A dancing clockwork toy of about 40 g stands on two stiff legs that swing from its hips. Design the left one, foot included.

Datum: the hip axis, which runs front to back, with its origin midway between two body lugs.
- The lugs' inner faces are 17.4 mm apart. Between them the body's underside is 5.25 mm above the axis at the lugs, and 5.75 mm midway. The rear lug is 1.8 mm thick with a 5.8 mm bore, and carries the leg.
- From the front comes a driving peg, 5.6 mm across and 8 mm long in the leg, with a flat 2.2 mm above its axis. It passes up to 25 mN·m and must hold without play.
- With that flat level, the leg slants 14 degrees outward.
- The hip stands about 55 mm above the table.
- The toy's centre of mass is about 75 mm up and 6 mm ahead of the hip. It must stand on a slope of 8 degrees, forward or back.
- The foot tilts sideways as the toy sways.
- 500,000 a year, coloured right through.

On an 8 degree slope the weight moves 75 × tan 8 = 10.5 mm, so the sole must bear at least 17 mm ahead of the hip and 5 mm behind it. It bears from about 19 mm ahead to 12 mm behind. Its long edges are rounded to 3 mm, because the slanted leg stands on the inner one.

Hub, shank and foot are one ABS moulding. The hub is 17 mm long, which leaves 0.4 mm between the lugs, and ends in a 5.6 mm stub for the rear bore. Its keyed socket is 0.08 mm tight on the peg.

Solid, the shank and foot would cool slowly and sink. A groove in the outer side leaves a 1 mm floor in the 5 mm shank, and the foot is cored 10.3 mm deep from the sole. The ankle between them needs care too: with a window only 3.8 mm high through the foot's sides, and a groove that ended 2.5 mm higher, the plastic would be 4.8 mm thick above the window and 7.4 mm up to the end of the groove, and would sink. So the window is 5.8 mm high and the groove runs down almost to the foot, which leaves about 3 mm in both places, and just under 4 mm in the corners beside the groove's round end. The mould parts along the leg's middle plane, with slides for socket and sole.

The part in build123d (millimetres):

```python
"""Left leg, drawn upright: x outward, y back, z up from the hip. The socket's flat is turned 14 degrees instead, which gives the slant."""

import functools
from math import acos, cos, pi, radians, sin, tan
from build123d import *

DRAFT, SLIGHT_DRAFT = 1, 0.6
WALL = 1.2
PLAY = 0.2  # of a pivot, across and along
PEG_GRIP = 0.08
LEAD_IN = 0.3
HALF_DEPTH = 10.5
HIP_LUG_T = 1.8
SPLAY, LEG_T, LEG_EDGE_R, ANKLE_R = 14, 5, 0.6, 0.5
SEAM_W, SEAM_H = 0.3, 0.12  # the parting line down shank and foot
LEG_FRONT = ((-6.3, -2.5), (-16.4, -22), (-1.2, -46.6))
LEG_REAR = ((4, -2.5), (-4.1, -22), (10, -46.6))
GROOVE_PATH, GROOVE_W, GROOVE_FLOOR = ((-4.4, -10.5), (-10, -22), (2.4, -41.8)), 5.7, 1  # ends just above the foot, to keep the ankle thin
HUB_R, JOURNAL_D = 4.7, 5.6
HUB_HALF = HALF_DEPTH - HIP_LUG_T - PLAY
KEY_FLAT = 2.2
FOOT_TOP, FOOT_SOLE, FOOT_HALF, FOOT_FULLNESS, SOLE_R = -44.8, -56.5, 6.3, 2.3, 3
FOOT_MID = FOOT_SOLE + SOLE_R
TOE_Y, TOE_L, HEEL_Y, HEEL_L, HEEL_TAPER = -25, 10.5, 18, 7, 0.3
NOSE_L = 5.5
SOLE_ARCH = 0.6
FOOT_WINDOW_Y, FOOT_WINDOW_Z, FOOT_WINDOW = -1.5, -50.5, (9.8, 5.8)  # high enough to core the ankle from below
POCKET_DEPTH, POCKETS = 10.3, ((-7.5, -21.6, 9, 0), (4.5, 15.5, 7.4, -0.6))  # from, to, width, offset: the foot is cored from the sole


def polar(r, angle, origin=(0, 0)):
    return (origin[0] + r * cos(radians(angle)), origin[1] + r * sin(radians(angle)))


def outline(points, plane=Plane.XY):
    with BuildSketch(plane) as sketch:
        with BuildLine():
            Polyline(*points, close=True)
        make_face()
    return sketch.sketch


def pin(at, d, start, end, mouth=0, draft=0):
    """A round pin or hole along z, narrowing by draft; mouth flares it at its start, or chamfers its far end if negative."""
    r, way = d / 2, 1 if end > start else -1
    far = r - abs(end - start) * tan(radians(draft))
    side = [(r + mouth, start), (r, start + way * mouth), (far, end)] if mouth > 0 else [(r, start), (far, end + way * mouth), (far + mouth, end)]
    with BuildPart() as tool:
        revolve(outline([(0, start), *dict.fromkeys(side), (0, end)], Plane.XZ), Axis.Z)
    return tool.part.moved(Location(at))


def both_sides(shape):
    return [shape, shape.mirror(Plane.YZ)]


def foot_section(y, size):
    """A domed top on a sole with round edges, with a slight ridge at the parting for draft; size shrinks it toward toe and heel.
    The sole's inner half, on which the toy stands, is slightly arched and bears near its ends; the outer side draws in toward the heel."""
    nose = sin(acos(max(0, 1 - min(y - TOE_Y, HEEL_Y - y) / NOSE_L)))
    depths = {1: size**0.7, -1: nose * (1 + SOLE_ARCH * size * (1 - size))}
    widths = {1: 1 - HEEL_TAPER * (y - TOE_Y - TOE_L) / (HEEL_Y - TOE_Y - TOE_L), -1: 1}
    corner, high = FOOT_HALF - SOLE_R, FOOT_TOP - FOOT_MID
    dome = []
    for t in (pi * k / 16 for k in range(9)):
        r = (sin(t) ** FOOT_FULLNESS + abs(cos(t)) ** FOOT_FULLNESS) ** (-1 / FOOT_FULLNESS)
        dome.append((FOOT_HALF * r * sin(t), high * r * cos(t) * (1 - 0.04 * r * sin(t))))
    dome[-1] = (FOOT_HALF, 0)
    rim = [polar(SOLE_R, -a, (corner, 0)) for a in range(0, 89, 11)]
    sole = [rim[-1], (0, rim[-1][1] - corner * tan(radians(2)))]
    edges = []
    for way in (1, -1):
        for run in (dome, rim, sole)[::way]:
            points = [Vector(way * x * widths[way] * size**0.85, y, FOOT_MID + z * (size if z > 0 else depths[way if x else -1])) for x, z in run[::way]]
            edges.append(Edge.make_spline(points, parameters=list(range(len(points)))))
    return Wire(edges)


def foot():
    ends = [86, 77, 66, 53, 40, 27, 13, 0]
    toe, heel = TOE_Y + TOE_L, HEEL_Y - HEEL_L
    rows = [(toe - TOE_L * sin(radians(a)), cos(radians(a))) for a in ends]
    rows += [(toe + (heel - toe) * k / 10, 1) for k in range(1, 10)]
    rows += [(heel + HEEL_L * sin(radians(a)), cos(radians(a))) for a in reversed(ends)]
    return Solid.make_loft([foot_section(*row) for row in rows])


def keyed_outline(d, plane, flat_toward=90):
    with BuildSketch(plane) as sketch:
        Circle(d / 2)
        with PolarLocations(KEY_FLAT + (d - JOURNAL_D) / 2, 1, flat_toward):
            Rectangle(d, d, align=(Align.MIN, Align.CENTER), mode=Mode.SUBTRACT)
    return sketch.sketch


def groove_outline():
    top, knee, ankle = GROOVE_PATH
    with BuildSketch(Plane.YZ.offset(GROOVE_FLOOR - LEG_T / 2)) as sketch:
        for end in (top, ankle):
            SlotCenterPoint(((end[0] + knee[0]) / 2, (end[1] + knee[1]) / 2), end, GROOVE_W)
    return sketch.sketch


def foot_pocket(near, far, width, offset):
    """A vault, square against the window's wall and round toward the toe or heel."""
    r, way, floor = width / 2, 1 if far > near else -1, FOOT_SOLE - 0.5
    spring = FOOT_SOLE + POCKET_DEPTH - r
    top_r = r - (spring - floor) * tan(radians(SLIGHT_DRAFT))
    with BuildSketch(Plane.XZ.offset(way * r - far)) as vault:
        with BuildLine():
            Polyline((top_r, spring), (r, floor), (0, floor), (0, spring + top_r))
            RadiusArc((0, spring + top_r), (top_r, spring), top_r)
        make_face()
    with BuildPart() as pocket:
        revolve(vault.sketch, Axis((0, far - way * r, 0), (0, 0, way)), 180)
        add(both_sides(extrude(vault.sketch, abs(far - near), dir=(0, -way, 0), mode=Mode.PRIVATE)))
        split(bisect_by=Plane((0, near, floor), z_dir=(0, way, -tan(radians(SLIGHT_DRAFT)))))
    return pocket.part.moved(Location((offset, 0, 0)))


def foot_pockets():
    """The two vaults, and the channel that joins them under the window."""
    (toe, *_), (heel, _, width, offset) = POCKETS
    floor, roof = FOOT_SOLE - 0.5, FOOT_WINDOW_Z - FOOT_WINDOW[1] / 2 - WALL
    with BuildPart() as pockets:
        with BuildSketch(Plane((offset, (toe + heel) / 2, floor))):
            Rectangle(width - LEAD_IN, heel - toe + 2)
        extrude(amount=roof - floor, taper=DRAFT)
        add([foot_pocket(*sizes) for sizes in POCKETS])
    return pockets.part


def leg_seam():
    toe, heel, high = TOE_Y + TOE_L, HEEL_Y - HEEL_L, FOOT_TOP - FOOT_MID + SEAM_H
    with BuildPart() as seam:
        with BuildSketch(Plane.YZ):
            for at, length in ((toe, TOE_L), (heel, HEEL_L)):
                with Locations((at, FOOT_MID)):
                    Ellipse(length + SEAM_H, high)
            with Locations((toe, FOOT_MID)):
                Rectangle(heel - toe, high, align=(Align.MIN, Align.MIN))
            split(bisect_by=Plane.XZ.offset(-FOOT_MID - 1), keep=Keep.BOTTOM)
            add(outline([*((y - SEAM_H, z) for y, z in LEG_FRONT), *((y + SEAM_H, z) for y, z in reversed(LEG_REAR))]))
        extrude(amount=SEAM_W / 2, both=True)
    return seam.part


def hub_socket():
    """The keyed seat into which the driving peg is pressed dry; it runs on to core out the hub."""
    mouth = Plane.XZ.offset(HUB_HALF)
    with BuildPart() as socket:
        extrude(keyed_outline(JOURNAL_D - PEG_GRIP, mouth, 90 - SPLAY), WALL - 2 * HUB_HALF, taper=SLIGHT_DRAFT)
    return socket.part


@functools.cache
def make_left_leg():
    with BuildPart() as leg:
        shank = outline([*LEG_FRONT, *reversed(LEG_REAR)], Plane.YZ)
        extrude(shank, LEG_T / 2, both=True, taper=2 * DRAFT)
        sides = leg.edges().group_by(Axis.X)
        fillet(sides[0] + sides[-1], LEG_EDGE_R)
        add(foot())
        fillet(leg.edges(Select.NEW), ANKLE_R)
        add(leg_seam())
        extrude(groove_outline(), LEG_T, taper=-DRAFT, mode=Mode.SUBTRACT)
        add(Plane.XZ * pin((0, 0), 2 * HUB_R, -HUB_HALF, HUB_HALF))
        add(Plane.XZ * pin((0, 0), JOURNAL_D, -HUB_HALF, -HALF_DEPTH, -LEAD_IN))
        add(hub_socket(), mode=Mode.SUBTRACT)
        with BuildSketch(Plane.YZ):
            with Locations((FOOT_WINDOW_Y, FOOT_WINDOW_Z)):
                Rectangle(*FOOT_WINDOW)
        extrude(amount=FOOT_HALF + 1, both=True, taper=-DRAFT, mode=Mode.SUBTRACT)
        add(foot_pockets(), mode=Mode.SUBTRACT)
    return leg.part


result = make_left_leg()
```
